Under a robot's main board hangs a soft lithium pack, 47 × 34 × 10 mm and 33 g, its long edges rounded to a 3 mm radius, and this part carries it and keeps it off the board's pins when the robot falls 0.75 m onto its top. Measured from the board's underside on the robot's centre line (y rearward), two 2 × 8 screws at x ±21, y 30 go up through the 1.6 mm board into the body; a bulkhead with its rear face at y −25.8 has two slots, 2 mm wide at x ±24.8, 16.6 to 22 mm down; pins stand out 1.8 mm, and the battery socket hangs 6.1 mm down near x −15, y 20. The pack, pressed down by a 15 mm foam pad, stays at least 13 mm behind the antenna at y −23.4, everything ends 23 mm below the board and inside x ±30, and four flat leads of three 1.1 mm wires rise at the sides at y 8 and 21.6. Yearly need: 1,000.

Two screws at the rear are enough if the front hooks in. The end walls therefore run forward as 1.6 mm cheeks, whose tips rest in the bulkhead's slots. At the rear, two posts reach up to the board and clamp it with the same screws. The screw heads sit deep inside the posts, so 8 mm screws suffice.

The tray gives the pack 0.5 mm of play all round and holds it 10.4 mm below the board. That squeezes the foam by about 30% and leaves the cell room to swell. Foam alone wouldn't stop the pack in a fall. A lip reaches 4 mm in from the front wall and catches its edge after 1.3 mm of lift, and the battery socket stops the rear. The pack goes in tilted, front edge first.

The cover is PLA, printed with its honeycomb floor on the bed. Posts, cheeks and four lead clips all rise from there. The clips' 1 mm mouths hold the 1.1 mm wires.

The model, in build123d:

```python
"""Battery cover, as it sits in the robot: origin on the floor under the robot's centre, z up; the main board's underside is at z = 58.4."""

from build123d import *

WALL = 1.8
UNDER = 11  # ground clearance
BOTTOM_H, MIDDLE_H = 24.4, 32.6
LOW_SEAM = UNDER + BOTTOM_H
HIGH_SEAM = LOW_SEAM + MIDDLE_H
LEAD_IN = 0.4
CLEAR_D = 2.3
HEAD_ROOM_D = 4.4
PCB_T = 1.6
LINE_SCREW_Y = -13.7
SONAR_HOLES = (43, 17.4)
MATRIX_HOLES = (32, 24.8)
BULKHEAD_Y = -27.6
MAIN_TOP = HIGH_SEAM - 8
MAIN_Z = MAIN_TOP - PCB_T
LUG_X = 21
LUG_Y = (-20.5, 30)
ROW_Y = -12.4
ROW_PITCH = 6.8
PACK_W = 34
PACK_L = 47
PACK_Y = 9
PACK_Z = 38
PACK_PLAY = 0.5
LIP_W = 4
COVER_T, COVER_H, COVER_BEVEL, COVER_LUG_D, COVER_LUG_T = 1.6, 15, 1, 6.6, 2
COVER_Z = PACK_Z - COVER_T
COVER_X = PACK_L / 2 + PACK_PLAY + COVER_T
CELL_PITCH, CELL_WEB, COVER_DISC_D = 5.6, 1, 24
TAB_H = 5
TAB_IN = 1.2
CLIP_Y = (ROW_Y + 3 * ROW_PITCH, ROW_Y + 5 * ROW_PITCH)  # a clip under the socket of each line sensor and each servo
CLIP_W, CLIP_GAP, CLIP_MOUTH, CLIP_T, CLIP_H = 4, 1.4, 1, 1.2, 6
RING_HOLES = 42
SIDES = (-1, 1)
ON_BASE = (Align.CENTER, Align.CENTER, Align.MIN)
HANGING = (Align.CENTER, Align.CENTER, Align.MAX)


def corners(width, length):
    return [(sx * width / 2, sy * length / 2) for sx in SIDES for sy in SIDES]


MOUNTS = {
    "Main board": [(s * LUG_X, y) for y in LUG_Y for s in SIDES],
    "Light board": corners(RING_HOLES, RING_HOLES),
    "Sonar board": corners(*SONAR_HOLES),
    "Matrix board": corners(*MATRIX_HOLES),
    "Line board": [(0, LINE_SCREW_Y)],
}


def block(xs, ys, zs, mode=Mode.ADD):
    """A box between two values on each axis."""
    with Locations((sum(xs) / 2, sum(ys) / 2, sum(zs) / 2)):
        Box(abs(xs[1] - xs[0]), abs(ys[1] - ys[0]), abs(zs[1] - zs[0]), mode=mode)


def outline(plane, points):
    """A closed polygon on a plane."""
    with BuildSketch(plane) as sketch:
        with BuildLine():
            Polyline(*points, close=True)
        make_face()
    return sketch.sketch


def both_sides(points):
    """The whole outline from its right half."""
    return [*points, *[(-u, v) for u, v in reversed(points)]]


def clipped(width, length, corner):
    """A rectangle with its corners cut at 45 degrees."""
    x, y = width / 2, length / 2
    return both_sides([(x - corner, -y), (x, corner - y), (x, y - corner), (x - corner, y)])


room_l, room_w = PACK_L + 2 * PACK_PLAY, PACK_W + 2 * PACK_PLAY
front, rim, seat = PACK_Y - room_w / 2, COVER_Z + COVER_H, MAIN_Z - COVER_LUG_T
nose, posts = BULKHEAD_Y + WALL - TAB_IN, MOUNTS["Main board"][2:]
cheek = [(front, COVER_Z), (front, rim), (front - COVER_T, rim), (nose + 2 * TAB_IN, COVER_Z + TAB_H), (nose + LEAD_IN, COVER_Z + TAB_H),
         (nose, COVER_Z + TAB_H - LEAD_IN), (nose, COVER_Z + LEAD_IN), (nose + LEAD_IN, COVER_Z)]
lip = [(front - COVER_T, rim), (front + LIP_W, rim), (front + LIP_W, rim - LEAD_IN), (front, rim - LEAD_IN - LIP_W)]
half = CLIP_W / 2
clip = [(0, -half), (0, -half - CLIP_T), (CLIP_GAP + CLIP_T, -half - CLIP_T), (CLIP_GAP + CLIP_T, half + CLIP_T), (CLIP_GAP, half + CLIP_T),
        (CLIP_MOUTH, half + LEAD_IN), (CLIP_GAP, half), (CLIP_GAP, -half)]
cells = [p for p in HexLocations(CELL_PITCH / 2, 9, 6).local_locations
         if abs(p.position.Y) < room_w / 2 - CELL_PITCH / 4 and p.position.length > COVER_DISC_D / 2]
with BuildPart() as cover:
    extrude(outline(Plane((0, PACK_Y, COVER_Z)), clipped(2 * COVER_X, room_w + 2 * COVER_T, COVER_BEVEL)), COVER_H, dir=(0, 0, 1))
    chamfer(cover.faces().sort_by(Axis.Z)[0].edges().filter_by(Axis.X), COVER_BEVEL / 2)
    # a post for each of the main board's rear screws
    with Locations(*[(x, y, COVER_Z) for x, y in posts]):
        Cylinder(COVER_LUG_D / 2, MAIN_Z - COVER_Z, align=ON_BASE)
    for s in SIDES:
        # the end walls run forward as cheeks, whose tips rest in the bulkhead
        extrude(outline(Plane.YZ.offset(s * COVER_X), cheek), COVER_T, dir=(-s, 0, 0))
        # clips that keep the leads from the bottom shell out of the seam
        for y in CLIP_Y:
            extrude(outline(Plane.XY.offset(COVER_Z), [(s * (COVER_X + u), y - v) for u, v in clip]), CLIP_H, dir=(0, 0, 1))
    block((-room_l / 2, room_l / 2), (front, front + room_w), (PACK_Z, MAIN_Z), Mode.SUBTRACT)
    with BuildSketch(Plane((0, PACK_Y, rim))):
        Rectangle(room_l + 2 * LEAD_IN, room_w + 2 * LEAD_IN)
    extrude(amount=-LEAD_IN, taper=45, mode=Mode.SUBTRACT)
    # in a fall on the lid, this lip and the battery's socket keep the pack off the pins under the main board
    extrude(outline(Plane.YZ, lip), COVER_X, both=True)
    with Locations(*[(x, y, seat) for x, y in posts]):
        Cylinder(HEAD_ROOM_D / 2, seat - COVER_Z, align=HANGING, mode=Mode.SUBTRACT)
        Cylinder(CLEAR_D / 2, COVER_LUG_T, align=ON_BASE, mode=Mode.SUBTRACT)
    # honeycomb round a plain disc
    with BuildSketch(Plane((0, PACK_Y, COVER_Z))):
        with Locations(*cells):
            RegularPolygon((CELL_PITCH - CELL_WEB) / 2, 6, major_radius=False)
        Circle(COVER_DISC_D / 2, mode=Mode.SUBTRACT)
        Rectangle(room_l - 2 * CELL_WEB, room_w - 2 * CELL_WEB, mode=Mode.INTERSECT)
    extrude(amount=COVER_T, mode=Mode.SUBTRACT)

result = cover.part
```
